A quadcopter of 54 kg lands on four legs; this is the one at the front left.

Datum: the deck's underside, at the middle of the leg's bolts.
- Four M4 bolts come down through the deck, ±15 mm fore and aft and ±10 mm across, into a threaded plate of 46 x 30 x 4 mm under the mount.
- A screw head, 7.6 mm across and 2.2 high, hangs from the deck 43.1 mm aft and 1.4 outboard.
- The rubber foot is 16 mm forward and 116 outboard. Its socket, 21.8 mm long and 27.4 across, has its floor 241.5 mm below the datum; a 2.9 mm tapping screw comes up through its middle.
- Touch-down at 0.5 m/s brings 1.7 J to each leg. Keep the force under 0.7 kN.
- Dust, spray and sun. 240 a year.

The leg has to be a spring, not a strut. I let it run outward and forward to a knee, then back to the foot, so that a vertical load bends it. I expect about 15 mm per kN: a touch-down then takes some 9 mm and 0.62 kN, the aircraft's weight included, still to be tested.

Glass-filled nylon gives that much without a separate spring. The section is a channel, open toward the rear, so it draws off its core in one straight pull. The sides have 1.8° of draft in a level cut. The pull must tip 1° down toward the rear, which gives mount and sole 1° and leaves about 0.5° on the inboard side near the mount. The wall grows from 4 mm at the mount to 5.6 at the knee, where bending is concentrated, and falls to 3.2 at the ankle. There are no cross ribs below the mount, which would stiffen it.

The mount is 4.5 mm thick and lies clamped between deck and threaded plate. An 8.5 mm hole clears the screw head. The ankle, 22 x 28 mm, is a slight squeeze in the foot, and a small boss takes its screw.

The part in CadQuery (millimetres):

```python
"""Front left leg.

The origin lies on the ground in the aircraft's centre plane, with x aft, y to the right and z up.
The brief's datum is at (-316, -115, 247.5).
"""

import math
import cadquery as cq

CLEAR = {2.5: 2.9, 3: 3.4, 4: 4.5, 5: 5.5, 6: 6.6}

MOTOR_XY = 565
ARM_Z = 278
FRONT_ARM = dict(sweep=125, socket=566)

DECK, DECK_GAP = 2.5, 56
FLOOR_Z = ARM_Z - DECK_GAP / 2
BELLY_Z = FLOOR_Z - DECK
SOCKET_PITCH = (31, 36)
FOOT_X, FOOT_Y, FOOT_H, FOOT_SOLE, ANKLE = -332, 231, 21, 6, (22, 28)
LEG_WALL, LEG_TOP, LEG_EDGE, LEG_CORNER, LEG_DRAFT, LEG_TILT = 3.2, 4.5, 6, 2.5, 1.8, 1


def ankle(x):
    return [(z, x - ANKLE[0] / 2, x + ANKLE[0] / 2, FOOT_Y - ANKLE[1] / 2, FOOT_Y + ANKLE[1] / 2, LEG_WALL) for z in (FOOT_H + 2, FOOT_SOLE - 2)]


def row_at(rows, z):
    """The row of a leg at any height."""
    above, below = next(pair for pair in zip(rows, rows[1:]) if pair[1][0] <= z)
    return [a + (b - a) * (above[0] - z) / (above[0] - below[0]) for a, b in zip(above, below)]


def blended(rows, reaches, knee):
    """The rows, with their kinks rounded over these reaches above and below; the knee keeps its point."""
    smooth = []
    for row, reach in zip(rows, reaches):
        high, low = row_at(rows, row[0] + reach), row_at(rows, row[0] - reach)
        for t in (0, 0.25, 0.5, 0.75, 1) if reach else (0,):
            z, closed, *rest = [(1 - t) ** 2 * a + 2 * t * (1 - t) * b + t * t * c for a, b, c in zip(high, row, low)]
            smooth.append((z, row_at(rows, z)[1] if row[0] == knee else closed, *rest))
    return smooth


FRONT_KNEE = 158
FRONT_LEG = blended([(BELLY_Z + 2, -349, -267, 92, 138, 4), (BELLY_Z - 14, -349, -267, 92, 138, 5.2), (208, -345, -284, 118, 164, 5.6), (FRONT_KNEE, -390, -352, 160, 200, 5.6), *ankle(FOOT_X)],
                    (0, 5, 16, 22, 0, 0), FRONT_KNEE)
HEEL = 6  # width and height of the boss for the foot's screw
LEG_PLATE_AT = (-316, 115)
FRONT_LEG_SCREWS = [(LEG_PLATE_AT[0] + x, LEG_PLATE_AT[1] + y) for x in (-15, 15) for y in (-10, 10)]


def leg_section(row, hollow=False):
    """A level cut through a leg, or through its channel, which runs out past the open face."""
    z, closed, opened, y0, y1, wall = row
    wall = wall * hollow
    back, front = closed + wall, opened + wall
    lean = lambda x: wall + (opened - x) * math.tan(math.radians(LEG_DRAFT))
    corners = [(back, y0 + lean(back)), (front, y0 + lean(front)), (front, y1 - lean(front)), (back, y1 - lean(back))]
    return (
        cq.Sketch()
        .polygon([*corners, corners[0]])
        .vertices("<X")
        .fillet(LEG_CORNER if hollow else LEG_EDGE)
        .moved(cq.Location(cq.Vector(0, 0, z)))
    )


def slab(rows, z, below, above, thick):
    """A wall across a leg at height z; its faces slope by these angles as they run to the open side."""
    near = min(rows, key=lambda row: abs(row[0] - z))
    middle = (near[1] + near[2]) / 2
    edge = lambda run, rise, angle: (middle + run, z + rise + run * math.tan(math.radians(angle)))
    corners = [edge(-75, -thick / 2, below), edge(75, -thick / 2, below), edge(75, thick / 2, above), edge(-75, thick / 2, above)]
    return cq.Workplane("XZ").polyline(corners).close().extrude(300, both=True)


def leg_channel():
    """The channel in a right leg, between its two end walls."""
    heel = cq.Solid.makeCone(HEEL / 2 + 0.6, HEEL / 2 - 0.6, 30, cq.Vector(FOOT_X - 15, FOOT_Y, FOOT_SOLE + HEEL / 2), cq.Vector(1, 0, 0))
    return (
        cq.Workplane("XY")
        .placeSketch(*[leg_section(row, hollow=True) for row in FRONT_LEG])
        .loft(ruled=True)
        .cut(slab(FRONT_LEG, BELLY_Z + 5 - LEG_TOP, 1 - LEG_TILT, 0, 10))
        .cut(slab(FRONT_LEG, FOOT_SOLE - 5 + LEG_WALL, 0, -LEG_TILT - 1, 10))
        .cut(cq.Workplane(obj=heel))
    )


def leg_body():
    """The outside of a right leg."""
    return (
        cq.Workplane("XY")
        .placeSketch(*[leg_section(row) for row in FRONT_LEG])
        .loft(ruled=True)
        .cut(slab(FRONT_LEG, BELLY_Z + 5, 1 - LEG_TILT, 0, 10))
        .cut(slab(FRONT_LEG, FOOT_SOLE - 5, 0, -LEG_TILT - 1, 10))
    )


def leg_holes():
    """For the leg's own screws and the foot's; a front leg also clears the head of an arm socket's screw."""
    socket_screw = (
        cq.Location(cq.Vector(-MOTOR_XY, MOTOR_XY, 0))
        * cq.Location(cq.Vector(0, 0, 0), cq.Vector(0, 0, 1), FRONT_ARM["sweep"])
        * cq.Location(cq.Vector(SOCKET_PITCH[0] - FRONT_ARM["socket"], SOCKET_PITCH[1] / 2, 0))
    ).toTuple()[0][:2]
    top = lambda spots, d: cq.Workplane("XY", origin=(0, 0, BELLY_Z)).pushPoints(spots).circle(d / 2).extrude(-(LEG_TOP + 1))
    pilot = cq.Workplane("XY", origin=(FOOT_X, FOOT_Y, FOOT_SOLE - 1)).circle(2.3 / 2).extrude(HEEL + 2)
    return [top(FRONT_LEG_SCREWS, CLEAR[4]), top([socket_screw], 8.5), pilot]


part = leg_body().cut(leg_channel())
for holes in leg_holes():
    part = part.cut(holes)

result = part.mirror("XZ")
```
